Three motor leads lie bare along the top of each arm of a small drone, where grass, gravel and handling can damage them. They need a guard.

Measured along the arm from the motor's axis, in mm:
- The arm is flat on top and 10.5 wide.
- The leads are 2.3 in diameter, side by side at 2.4 pitch, and lie on the arm.
- The motor's turning bell has a radius of 15.5, and its lower edge is 3.6 above the arm.
- The body's clamp plate begins at 103. Before it, the leads must be free to spread and turn toward the board.
- The guard must come off when an arm is replaced, and must need no holes in the arm.

The drone flies in dry weather. 8,000 guards are needed a year, as cheaply as possible.

The section is the same all along the leads, so the cheapest guard is an extruded PVC channel sawn to length. One profile and one length serve every arm.

Three leads at 2.4 mm pitch measure 7.1 mm across. The channel is 7.4 mm wide and 2.5 mm high inside, which covers them without pinching. The roof is 1 mm thick, and the whole stands 3.5 mm high.

The side walls end in feet 1.3 mm wide. They give double-sided tape something to hold, so the arm needs no holes and the cover peels off. The base is 10 mm wide and stays within the arm. The outer sides lean in and the top corners are bevelled.

The length is 79 mm. Fitted from 16 to 95 mm, the cover starts just outside the bell and leaves 8 mm before the clamp plate, where the leads spread.

The model, in build123d:

```python
"""Lead cover. x = 0 is its end nearest the body, 95 mm from the motor's axis, and x runs toward the motor; z = 0 is the top of the arm."""

from build123d import *

ARM_HALF = 5.25
COVER_L = 79
COVER_H = 3.5
COVER_WALL = 1
LEAD_PITCH = 2.4


def cover_section():
    inside, high = 1.5 * LEAD_PITCH + 0.1, COVER_H - COVER_WALL
    half = [(inside, high), (inside, 0), (ARM_HALF - 0.25, 0), (inside + COVER_WALL, COVER_H - 0.6), (inside + 0.3, COVER_H)]
    return half + [(-y, z) for y, z in reversed(half)]


with BuildPart() as cover:
    with BuildSketch(Plane.YZ):
        Polygon(*cover_section(), align=None)
    extrude(amount=COVER_L, dir=(1, 0, 0))

result = cover.part
```
